This piece joins a robot's wheel disc to its drive axle and passes up to 29 Nm and a wheel load of 127 N, in warm, damp air; 20 are needed a year. Taking the disc's outer face as zero and outboard as positive, the disc is 4 mm thick with a 70 mm bore, six M6 clearance holes on an 86 mm circle, and windows that begin 54 mm from the axis, while a fixed bearing housing of 52 mm diameter stands through it and ends at 20 mm. The 20 mm axle carries a 25 mm spacer that ends at 22 mm and a round-ended 6 × 6 × 20 key centred at 34 mm, standing 2.5 mm proud, and it stops at 47 mm, where an M8 screw and a 32 mm washer clamp the stack.

The housing occupies the place where a plain hub would sit, so I make the hub a bell that reaches over it. A 56 mm room, closed at 22 mm, leaves 2 mm all round and at the end. The bell's wall is 5 mm.

It is turned from 6061, with pilot, flange face and axle bore cut in one chucking, so the disc runs true. The flange is 104 mm across and stops 2 mm short of the windows. Its 12 mm thickness gives each M6 thread two diameters.

The 20 mm bore runs from 22 to 48 mm. It ends 1 mm beyond the axle, so the washer clamps the hub and not the axle's end. At 29 Nm the key pushes with 2,900 N on 14 × 2.5 mm, which is 83 MPa and well within the alloy's strength.

CAD program (build123d, mm):

```python
"""Hub."""

import math
from build123d import *

LEAD_IN = 0.5
DISC_X = 238
DISC_T = 4
RIM_X = DISC_X + DISC_T
BEARING_6004 = (20, 42, 12, 27)
AXLE_D, SEAT_D, BEARING_W = BEARING_6004[:3]
HUB_KEY = (6, 20, 3.5, 2.8)
HUB_PILOT_D, HUB_FLANGE_D, HUB_FLANGE_T, HUB_SCREW_R = 70, 104, 12, 43
HUB_ROOM_D, HUB_BELL_D, HUB_FLOOR_X, HUB_BELL_X, HUB_BOSS_D, HUB_END_X = 56, 66, 264, 271, 40, 290
X, Y, Z = Vector(1, 0, 0), Vector(0, 1, 0), Vector(0, 0, 1)
FOOT = (Align.CENTER, Align.CENTER, Align.MIN)
CUT = Mode.SUBTRACT


def at(point, way=Z, across=None):
    """A place whose z axis points along way."""
    return Location(Plane(origin=point, x_dir=across or (X if abs(Vector(way).X) < 0.9 else Y), z_dir=way))


def polar(radius, angles):
    return [(radius * math.cos(math.radians(a)), radius * math.sin(math.radians(a))) for a in angles]


def circle_of(radius, count, start=0):
    return polar(radius, [start + 360 * k / count for k in range(count)])


def block(x, y, z, mode=Mode.ADD):
    """A block between two values on each axis."""
    with Locations((min(x), min(y), min(z))):
        Box(abs(x[1] - x[0]), abs(y[1] - y[0]), abs(z[1] - z[0]), align=Align.MIN, mode=mode)


def rods(d, starts, way, length, mode=Mode.ADD):
    with Locations(*[at(p, way) for p in starts]):
        Cylinder(d / 2, length, align=FOOT, mode=mode)


def holes(d, starts, way, length):
    rods(d, starts, way, length, CUT)


def level(points, z):
    return [(x, y, z) for x, y in points]


def turned(points, mode=Mode.ADD):
    """Revolves an outline of (radius, z) about Z; (radius, z, r) is reached by an arc of radius r."""
    with BuildSketch(Plane.XZ, mode=Mode.PRIVATE) as section:
        with BuildLine():
            for a, b in zip(points, points[1:] + points[:1]):
                RadiusArc(a[:2], b[:2], b[2]) if len(b) == 3 else Line(a[:2], b[:2])
        make_face()
    revolve(section.sketch, Axis.Z, mode=mode)


HUB_SCREWS = circle_of(HUB_SCREW_R, 6, 30)


def keyway(key, bore, z0, z1):
    block((0, bore / 2 + key[3]), (-key[0] / 2, key[0] / 2), (z0, z1), CUT)


def hub_outline():
    floor, bell, end, flange = HUB_FLOOR_X - RIM_X, HUB_BELL_X - RIM_X, HUB_END_X - RIM_X, HUB_FLANGE_T
    pilot, c = (HUB_PILOT_D - 0.2) / 2, LEAD_IN
    return [(HUB_ROOM_D / 2 + c, -DISC_T), (pilot - c, -DISC_T), (pilot, c - DISC_T), (pilot, 0), (HUB_FLANGE_D / 2, 0), (HUB_FLANGE_D / 2, flange - 1),
            (HUB_FLANGE_D / 2 - 1, flange), (HUB_BELL_D / 2 + 3, flange), (HUB_BELL_D / 2, flange + 3, 3), (HUB_BELL_D / 2, bell - 4), (HUB_BELL_D / 2 - 4, bell, -4),
            (HUB_BOSS_D / 2 + 3, bell), (HUB_BOSS_D / 2, bell + 3, 3), (HUB_BOSS_D / 2, end - 1), (HUB_BOSS_D / 2 - 1, end), (AXLE_D / 2, end),
            (AXLE_D / 2, floor + c), (AXLE_D / 2 + c, floor), (HUB_ROOM_D / 2, floor), (HUB_ROOM_D / 2, c - DISC_T)]


# A bell that reaches back over the bearing housing
with BuildPart() as hub:
    turned(hub_outline())
    keyway(HUB_KEY, AXLE_D, HUB_FLOOR_X - RIM_X, HUB_END_X - RIM_X)
    holes(6, level(HUB_SCREWS, 0), Z, HUB_FLANGE_T)

result = hub.part
```
